Behind the door of a power cabinet, a faceplate with six fans closes the electronics bay. It is screwed to two of these bars, one on each side wall.

Datum: the wall's inner face (x into the bay), the faceplate's back (y backward), the faceplate's lower edge (z).

- Faceplate: 1.5 mm thick, 508 mm high, about 4 kg with its fans. M4 × 8 screws enter from the front at x 5, z 34, 181, 328 and 475.
- Wall: M5 × 12 screws come from outside through 4 mm of sheet at y 10.5, z 68 and 418. They also hold the wall to its upright.
- With the faceplate off, drawers 422 mm wide slide out between the walls, which are 446 mm apart. Neither bar nor screw may stand in their way.
- The drawers' fronts rest at y 44.5.
- Indoors, 0 to 40 °C.
- 1,600 a year, for left and right walls alike.

The drawers leave (446 − 422) / 2 = 12 mm beside each wall. I use 10 mm of it, which keeps 2 mm of air on each side of a passing drawer.

In that width a folded angle is poor. A 10 mm flange of 2 mm sheet has only about 6 mm of flat beside its bend, so an M4 hole would have 1 mm left on either side. A solid bar of 10 × 20 mm leaves 3 mm beside the same thread and needs no bending.

The 12 mm wall screws pass 4 mm of sheet and go 8 mm into the bar, so their ends stay 2 mm inside it. With a depth of 20 mm, these screws sit near the middle.

All threads run right through, four M4 from front to back and two M5 from side to side. One bar therefore serves either wall. The load of about 40 N, shared by two bars, decides nothing.

The stock is bright flat steel, sawn to 508 mm, drilled, tapped and zinc-plated. Nothing else has to be machined.

The model, in build123d:

```python
"""Face bar. Here x = 0 is the middle of its width, 5 mm from the wall's inner face; y and z are the brief's."""

from build123d import *

COVER_T = 1.5
WALL_SCREW_Y = 112
FACE_BAR_SCREW_Z = (1480, 1830)
FACE_Y, FACE_Z = 100, (1412, 1920)
FACE_SCREW_Z = [1446 + 147 * k for k in range(4)]
FACE_BAR = (10, 20)
RIGHT = (1, 0, 0)
BACK = (0, 1, 0)
UP = (0, 0, 1)
CUT = Mode.SUBTRACT
CENTRE = [(0, 0)]


def both(size):
    return (-size, size)


def grid(us, vs):
    return [(u, v) for v in vs for u in us]


def pattern(sketch, points):
    return Sketch([Pos(*point) * face for point in points for face in sketch.faces()])


def circles(d, points=CENTRE):
    with BuildSketch() as circle:
        Circle(d / 2)
    return pattern(circle.sketch, points)


def pad(sketch, axis, start, end, mode=Mode.ADD, draft=0):
    """With draft, in degrees, it narrows from start to end."""
    plane, way = {"x": (Plane.YZ.offset(start), RIGHT), "y": (Plane.XZ.offset(-start), BACK), "z": (Plane.XY.offset(start), UP)}[axis]
    extrude(plane * sketch, amount=abs(end - start), dir=Vector(way) * (end - start), taper=draft, mode=mode)


def pocket(sketch, axis, start, end, draft=0):
    pad(sketch, axis, start, end, CUT, draft)


def holes(d, points, axis, start, end):
    pocket(circles(d, points), axis, start, end)


def block(x, y, z, mode=Mode.ADD):
    with Locations((sum(x) / 2, sum(y) / 2, sum(z) / 2)):
        Box(abs(x[1] - x[0]), abs(y[1] - y[0]), abs(z[1] - z[0]), mode=mode)


def above(heights, datum):
    return [z - datum for z in heights]


with BuildPart() as bar:
    block(both(FACE_BAR[0] / 2), (0, FACE_BAR[1]), above(FACE_Z, FACE_Z[0]))
    holes(4, grid([0], above(FACE_SCREW_Z, FACE_Z[0])), "y", 0, FACE_BAR[1])
    holes(5, grid([WALL_SCREW_Y - FACE_Y - COVER_T], above(FACE_BAR_SCREW_Z, FACE_Z[0])), "x", *both(FACE_BAR[0]))

result = bar.part
```
